This pin joins a push-pull link to the lug of a sliding grate. The lug's near face and the axis of its 16.5 mm hole are the datum; the lug is 25.4 mm thick. The link ends in a bought self-aligning bearing. Its inner ring has a 20 mm bore, is 25 mm wide, and its side faces are 24.5 mm across. The crank sets the link's line so that the ring's near face lies 5 mm off the lug. The housing round the ring is 18 mm wide and must be free to tilt a few degrees.

The push is 3 kN, to and fro 25 times a minute, and 9 kN in a jam. With the link in place, tools reach only the pin's free end and the back of the lug. One per machine, 60 a year.

In a jam, 9 kN acts at the ring's middle, 12.5 mm from its shoulder. That is 113 Nm on a 20 mm seat, or 143 MPa, well within C45, so the pin is turned from that.

A 31 mm collar bears on the lug and takes the tilt. The 158 Nm at the lug's face becomes a pull of about 10 kN in the M16 stud, 65 MPa. The stud is 49 mm long, for the lug and a locking nut. The collar ends 1.5 mm short of the ring, where a 25 mm shoulder takes over and meets the ring's whole face. The housing keeps 5 mm to the collar for its tilt.

The seat is turned to k6, with a circlip groove behind the ring. A 10 mm hexagon socket, 8 mm deep, in the free end lets a key hold the pin while the nut is tightened. It is zinc plated with the seats masked.

The model, in FreeCAD:

```python
"""Wrist pin."""

import math

import FreeCAD as App
import Part
from FreeCAD import Vector

SEAT, SHOULDER, CLIP_GROOVE, CLIP_WIDTH, CLIP_LAND = 20.01, 25, 19, 1.3, 3  # 20 k6, with a groove to DIN 471
PIN_STEP = 5
EYE_RING = (35, 25)
WRIST_COLLAR, WRIST_STUD, SOCKET, SOCKET_PILOT = 31, 49, (10, 8), (10.2, 11)  # a key in the socket holds the pin against its nut


def revolved(profile):
    """A round piece about z, from the (diameter, z) corners of its outside, bottom to top."""
    points = [(0, profile[0][1]), *[(d / 2, z) for d, z in profile], (0, profile[-1][1])]
    wire = Part.makePolygon([Vector(x, 0, z) for x, z in points + points[:1]])
    return Part.Face(wire).revolve(Vector(0, 0, 0), Vector(0, 0, 1), 360)


def journal(z, width):
    """Corners of a bearing seat with its shoulder at z and a circlip groove."""
    groove, end = z + width, z + width + CLIP_WIDTH + CLIP_LAND
    return [(SHOULDER, z), (SEAT, z), (SEAT, groove), (CLIP_GROOVE, groove), (CLIP_GROOVE, groove + CLIP_WIDTH),
            (SEAT, groove + CLIP_WIDTH), (SEAT, end - 1), (SEAT - 2, end)]


def stud(length, d=16):
    """Corners of a threaded stud below z = 0."""
    return [(d - 3, -length), (d, 1.5 - length), (d, 0)]


WRIST_PIN = stud(WRIST_STUD) + [(WRIST_COLLAR, 0), (WRIST_COLLAR, PIN_STEP - 1.5), (SHOULDER, PIN_STEP - 1.5)] + journal(PIN_STEP, EYE_RING[1])


def hexagon(flats):
    """Corners of a hexagon, the first on +x, from its width across flats."""
    r = flats / math.sqrt(3)
    return [(r * math.cos(math.radians(a)), r * math.sin(math.radians(a))) for a in range(0, 360, 60)]


end = WRIST_PIN[-1][1]
pilot = Part.makeCylinder(SOCKET_PILOT[0] / 2, SOCKET_PILOT[1], Vector(0, 0, end - SOCKET_PILOT[1]))
corners = [Vector(x, y, end) for x, y in hexagon(SOCKET[0])]
socket = Part.Face(Part.makePolygon(corners + corners[:1])).extrude(Vector(0, 0, -SOCKET[1]))

result = revolved(WRIST_PIN).cut(pilot).cut(socket).removeSplitter()
Part.show(result)
```
